Each lift has two end-of-travel microswitches, and each needs a small mount on a flat plate. One design should serve both places, so we need 400 a year.

The switch is 19.8 mm long, 10.2 mm high and 6.4 mm thick. It stands on edge with its solder tags pointing into a slot in the plate. Its two M2 mounting holes are 9.5 mm apart and must sit 3 mm above the plate. Call its mounting side y = 0. Behind it the plate has two M3 threads, 11 mm apart, at y = 9, centred on the switch.

A spring plunger on the carriage presses the switch's lever with up to 3 N. At one of the two places the carriage itself stops 6 mm above the plate, right over the mount, so neither the mount nor its screws may reach that high.

The 6 mm of headroom rules the shape. A solid 6061 block 5 mm high leaves 1 mm under the carriage, and countersunk holes keep the M3 heads flush with its top. A bent sheet angle won't do: in 1.5 mm sheet, folded to an equal inside radius, the bend reaches 3 mm up, into the switch's holes.

In plan it is 20 × 13 mm: as long as the switch, and deep enough to hold the countersinks, which end 0.6 mm from the back edge. Milling gives a square face for the switch and a flat base in one small part.

The two M2 threads go into the front face 3 mm above the base. They are 4.2 mm deep, and their drilled holes stop short of the M3 holes behind them. That is thread enough, for the lever's 3 N is small. The block is symmetrical about its middle, so the same piece fits both places.

The part in CadQuery (millimetres):

```python
"""Limit bracket."""

import math
import cadquery as cq

PITCH = {2: 0.4, 3: 0.5, 4: 0.7, 5: 0.8, 6: 1.0}  # ISO 261 coarse threads
CLEAR = {3: 3.4, 4: 4.5, 5: 5.5}  # ISO 273 clearance holes
DRILL_POINT = 118
M3_SINK = 6.8  # countersink for ISO 10642 M3
BLOCK_R = 1
SWITCH_PITCH = 9.5
MOUNT_W, MOUNT_L, MOUNT_MARGIN, MOUNT_THREAD, MOUNT_HOLES = 20, 13, 2, 4.2, [(-5.5, 9), (5.5, 9)]
LIMIT_H = 3


def point_length(d):
    return d / 2 / math.tan(math.radians(DRILL_POINT / 2))


def tapped(d, depth):
    """A blind thread, drilled three pitches deeper."""
    drill = d - PITCH[d]
    drill_depth = depth + 3 * PITCH[d]
    return (
        cq.Workplane("XY")
        .polyline([
            (0, 0),
            (d / 2, 0),
            (d / 2, depth),
            (drill / 2, depth),
            (drill / 2, drill_depth),
            (0, drill_depth + point_length(drill)),
        ])
        .close()
        .revolve(360, (0, 0, 0), (0, 1, 0))
    )


def switch_holes(height):
    return [(side * SWITCH_PITCH / 2, height) for side in (-1, 1)]


height = LIMIT_H

mount = (
    cq.Workplane("XY")
    .box(MOUNT_W, MOUNT_L, height + MOUNT_MARGIN, centered=(True, False, False))
    .edges("|Z")
    .fillet(BLOCK_R)
    .faces(">Z")
    .workplane(origin=(0, 0, 0))
    .pushPoints(MOUNT_HOLES)
    .cskHole(CLEAR[3], M3_SINK, 90)
)
for x, z in switch_holes(height):
    mount = mount.cut(tapped(2, MOUNT_THREAD).translate((x, 0, z)))

result = mount
```
